An air cylinder balances a lifting arm by pulling on it. Two equal lugs anchor the cylinder's foot to the turning head. Datum: the centre of the foot pin.

1. The pin is 29.96 mm across and level. The lugs' inner faces stand 80 mm apart, with the cylinder's eye between them.
2. The head's deck plate lies 55.25 mm below the pin. An upright steel tube, 219 mm outside with a 4 mm wall, has its axis 300 mm in front of the pin. The lugs may join both.
3. The cylinder's end cap, 180 mm square, begins 55 mm above the pin and swings up to 4° with the cylinder.
4. Pull: 13.2 kN upward on the pair at full air pressure, at every lift.
5. Indoor use; 120 a year.

The pull acts 198 mm from the tube, and a 4 mm wall dislikes a concentrated moment. So the lug does not stop at the deck. It runs on to the tube and stands about 140 mm high against it.

It is laser-cut from 10 mm S235 and welded to both. Each lug takes 6.6 kN. Counting the tube joint alone, 6,600 × 198 / 32,800 mm³ = 40 MPa. At the low waist, 95 mm from the pin, it is 52 MPa.

That waist is 30 mm above the pin's level, which keeps the edge under the swinging cap; the lug only climbs beyond it. The eye has a 36 mm radius, leaving 21 mm of steel round the hole. Welding would pull two finished holes out of line, so both lugs are bored to 30 mm together afterwards. A 0.5 mm lead-in on one face helps the pin enter.

The model, in FreeCAD:

```python
"""Foot lug, drawn lying flat: x runs toward the tube, y up and z along the pin. The origin is on the pin's axis, in one face of the lug."""

import math
import FreeCAD as App
import Part
from FreeCAD import Vector

PLATE = 15
LIGHT = 10
LEAD_IN = 0.5
MAST_D = 219
DISC_T = 7.5
SHELF_GAP = 67
HOUSING_Z = 1410
HOUSING_LONG = 304
MAIN_DISC_Z = HOUSING_Z + HOUSING_LONG
PLATFORM_Z = MAIN_DISC_Z + DISC_T / 2 + SHELF_GAP + PLATE  # underside of the deck plate
DECK_Z = PLATFORM_Z + PLATE
FOOT_X, FOOT_Z, LUG_Y = -300, 1870, 40  # foot pin of the balance cylinder
FOOT_LUG_WAIST, FOOT_LUG_RISE = (95, 30), 95  # past the cylinder's cap its lugs rise up the mast, to spread their moment on the wall
BALANCE = dict(pin=30)


def holes(shape, places, d):
    """Holes right through; a tapped one has its thread's diameter."""
    return shape.cut([Part.makeCylinder(d / 2, 2000, Vector(x, y, -1000)) for x, y in places])


def countersink(shape, places, d, mouth, normal):
    return shape.cut([Part.makeCone(mouth / 2, d / 2, (mouth - d) / 2, place, -normal) for place in places])


def bored(shape, places, d, face=0):
    """Bored holes through a plate, with a lead-in on the face at that height, from which the pin or spigot enters."""
    shape = holes(shape, places, d)
    normal = Vector(0, 0, 1 if face else -1)
    return countersink(shape, [Vector(x, y, face) for x, y in places], d, d + 2 * LEAD_IN, normal)


high, mast = FOOT_Z - DECK_Z, -FOOT_X - math.sqrt((MAST_D / 2) ** 2 - LUG_Y**2)
points = [(-52, -high), (mast - 10, -high), (mast, 10 - high), (mast, FOOT_LUG_RISE), (mast - 10, FOOT_LUG_RISE), FOOT_LUG_WAIST,
          (0, 36), (-32, 16.5), (-52, 12 - high)]  # runs on to the mast
outline = Part.makePolygon([Vector(x, y, 0) for x, y in points + points[:1]])
web = Part.Face(outline).extrude(Vector(0, 0, LIGHT))
lug = Part.makeCylinder(36, LIGHT).fuse(web).removeSplitter()
lug = bored(lug, [(0, 0)], BALANCE["pin"], LIGHT)

result = lug
Part.show(result)
```
